Four of these per car, 40,000 a year: the piece that joins an upright gear motor to a flat acrylic deck and keeps its wheel true.

Heights are from the deck's top face. The gear motor's flat side has two 3.1 mm holes, one above the other, 17.5 mm apart and centred at 13 mm. M3 bolts pass right through the motor. The deck is 4 mm thick and has two 3.2 mm holes, 8 mm apart, on a line parallel to the motor's side and 3 mm inboard of it. They straddle the motor's holes evenly.

The wheel pushes up with 2.5 N, 38.3 mm outboard of that line and 20 mm along it from the holes' middle. In a turn the floor adds 2 N sideways, 20 mm below the datum. Learners fit the piece, so it shouldn't matter which way up it goes.

The wheel tries to tip the block with 2.5 x 38.3 + 2 x 20 = 136 N mm. It pries over an edge 3 mm from the screws, which also hold the wheel's lift, so they share 136 / 3 + 2.5 = 48 N. The 20 mm offset along the line adds about 4 N to one of them. That is small, but the threads will be used by beginners, so I choose aluminium over plastic.

Flat bar of 14 x 6 mm needs only sawing to 26 mm, facing, drilling and tapping. The 6 mm thickness puts the screw line 3 mm from the motor, as the deck wants, with 1.5 mm of metal each side of an M3 thread. The 14 mm width leaves the same 1.5 mm beyond the threads.

Two 3.2 mm cross holes take the motor's bolts. They pass between the tapped holes with 0.9 mm of metal left. At 26 mm the block is twice the height of the holes' centre, and both ends are tapped 8 mm deep, so it fits either way up.

The part in build123d (millimetres):

```python
"""Motor block."""

from build123d import *

ON_BASE = (Align.CENTER, Align.CENTER, Align.MIN)
axle_z = 33
deck_t = 4
lower_z = 16
lower_top = lower_z + deck_t
m3_hole = 3.2
m3 = 3
m3_core = 2.5
bolt_gap = 17.5
block_w, block_t, block_h, block_screw_gap, block_thread = 14, 6, 2 * (axle_z - lower_top), 8, 8

with BuildPart() as block:
    Box(block_w, block_t, block_h, align=ON_BASE)
    with Locations(Pos(0, 0, block_h), Rot(180, 0, 0)), GridLocations(block_screw_gap, 0, 2, 1):
        CounterBoreHole(m3_core / 2, m3 / 2, block_thread, block_h / 2)
    with Locations(Plane.XZ), Locations((0, block_h / 2)), GridLocations(0, bolt_gap, 1, 2):
        Hole(m3_hole / 2)

result = block.part
```
